A quadcopter's flight board, 51 mm square, needs a soft bed that keeps motor vibration from its gyroscope. The bed lies on 1 mm double-sided tape on the top hub plate, centred like the board. Under the board, at the corners of a 45 mm square, hang nylon spacers 6 mm across and 2 mm thick, with 2.4 mm screw heads below them. Solder pins stick out 1.4 mm underneath, and steel nut flanges, 10 mm across, lie on the plate at ±15.6 mm both ways; the two must never touch. Cable ties come up through the plate 38 mm from the centre, front and rear. One a year is needed.

Soft foam sheet, 5 mm thick, does the damping. It is also deeper than the 4.4 mm stack of spacer and screw head, so the board rests on foam and the hard parts hang 0.6 mm clear of the tape.

The pad is a 62 mm square with 1 mm corner radii. That gives the board a border of 5.5 mm all round and stays 7 mm short of the cable ties.

Only four holes go through it, 6.5 mm across on the 45 mm square, to pass the 6 mm spacers. There are none over the steel nut flanges: the unbroken foam there lies between them and the board's pins. A plain outline with round holes can be cut from sheet with no special tool.

CAD program (FreeCAD, mm):

```python
"""Board pad."""

import FreeCAD as App
import Part
from FreeCAD import Vector

PAD_W = 62
PAD_T = 5
PAD_HEAD_HOLE = 6.5
BOARD_HOLES = 45
BOARD_SCREWS = [(u * BOARD_HOLES / 2, v * BOARD_HOLES / 2) for u, v in ((1, 1), (-1, 1), (-1, -1), (1, -1))]
length = PAD_W
width = PAD_W
thickness = PAD_T
places = BOARD_SCREWS
hole = PAD_HEAD_HOLE

strip = Part.makeBox(length, width, thickness, Vector(-length / 2, -width / 2, 0))
corners = [e for e in strip.Edges if abs(e.CenterOfMass.z - thickness / 2) < 1e-6]
strip = strip.makeFillet(1, corners)
holes = [Part.makeCylinder(hole / 2, thickness + 2, Vector(x, y, -1)) for x, y in places]
strip = strip.cut(holes)

result = strip
Part.show(result)
```
